A round base that stands on a tripod head or a table needs something soft and grippy beneath it, fixed to the flat underside of its metal plate, which is 63.4 mm across and is the datum. Around the plate, a rim of 63.6 mm inside diameter reaches 0.4 mm below the datum, and on the axis a 9 mm threaded socket reaches 0.5 mm below it; neither may touch a table, the socket must stay open, and four screw recesses, 4.9 mm across on a 26 mm radius, are to be hidden, and three more, 5.6 mm across on an 8 mm radius, as far as the socket allows. The unit weighs 0.84 kg with its phone and is used outdoors in dry weather, and 50,000 are needed a year.

The pad has to stand lower than rim and socket, grip, and cover screws. All of that fits a flat ring, so it is cut from self-adhesive EPDM sheet with a steel-rule die; EPDM stands up to sun and weather.

At 1 mm thick it stands 0.6 mm below the rim and 0.5 mm below the socket. The weight is 8.2 N on about 2,980 mm², or 2.8 kPa, which hardly squeezes it. The outside is 62.8 mm and leaves 0.4 mm all round to the rim, which hides the upper 0.4 mm of the cut edge. The process needs that gap: a steel-rule die holds rubber of this size to about ±0.4 mm, so a pad drawn at 63.4 mm, like the plate, could come out at 63.8 mm, 0.2 mm wider than the rim's inside, and would not lie flat. At 62.8 mm, 0.2 mm is left all round even to the widest pad. The 12 mm hole clears the socket by 1.5 mm, so a pad stuck on slightly off centre still leaves the thread open. The four outer recesses lie wholly under the rubber; the three inner ones show a 0.8 mm sliver.

The part in CadQuery (millimetres):

```python
"""Base pad; z = 0 is its face on the table, and the plate's underside, the datum, lies at z = 1."""

import cadquery as cq

PAD_R = 31.4  # 0.4 inside the rim, as the die holds the diameter to about 0.4 either way
PAD_T = 1
PAD_HOLE = 12


result = cq.Workplane("XY").circle(PAD_R).circle(PAD_HOLE / 2).extrude(PAD_T)
```
